Two of these rings go into every battery cell, 6,000,000 a year, each sealing a terminal post where it passes through the metal lid and keeping the two apart. The post is 10 mm in diameter and carries the ring on a flat 21 mm flange up to the lid's 12 mm hole, where the ring must centre itself; the flange stops for good 1.6 mm below the lid's underside, under a plastic boss whose 18.5 mm bore surrounds the ring, and a plastic collar fills the hole from 1.1 mm above that underside. The seal must hold for ten years against carbonate electrolyte at −20 to 55 °C, withstand gas at up to 1.0 MPa from outside the ring, and keep pushing post and lid apart.

A fixed 1.6 mm gap means that the ring's free height sets the squeeze: 2.2 mm gives 0.6/2.2 = 27%. The rubber's springback then keeps both faces sealed.

The outside diameter is 15.5 mm, so the land round the 12 mm hole is 1.75 mm wide. Rubber keeps its volume, so the squeezed ring spreads, to 17.3 mm at most. That still fits the 18.5 mm boss; a ring that filled it would hold the flange off its stop.

The 9.8 mm bore grips the post, so the ring stays on while the post is pushed up. A sleeve 0.5 mm high, tapering from 12 to 11 mm, finds the lid's hole and lies between post and lid there.

FKM is compression moulded, with the flash at the edges of the flat face and so off the sealing land. The grade must stay elastic at −20 °C, and its swelling in the electrolyte has to be tested.

The model, in CadQuery:

```python
"""Seal ring. At its free size; it grips the post, its tapered sleeve finds the lid's hole, and the flange squeezes it by 27%."""

import cadquery as cq

LID_HOLE = 12
RING_D = 15.5
RING_BORE = 9.8
RING_T = 2.2
SLEEVE_H = 0.5

result = (
    cq.Workplane("XZ")
    .polyline([
        (RING_BORE / 2, 0),
        (RING_D / 2, 0),
        (RING_D / 2, RING_T),
        (LID_HOLE / 2, RING_T),
        (LID_HOLE / 2 - SLEEVE_H, RING_T + SLEEVE_H),
        (RING_BORE / 2, RING_T + SLEEVE_H),
    ])
    .close()
    .revolve(360, (0, 0, 0), (0, 1, 0))
)
```
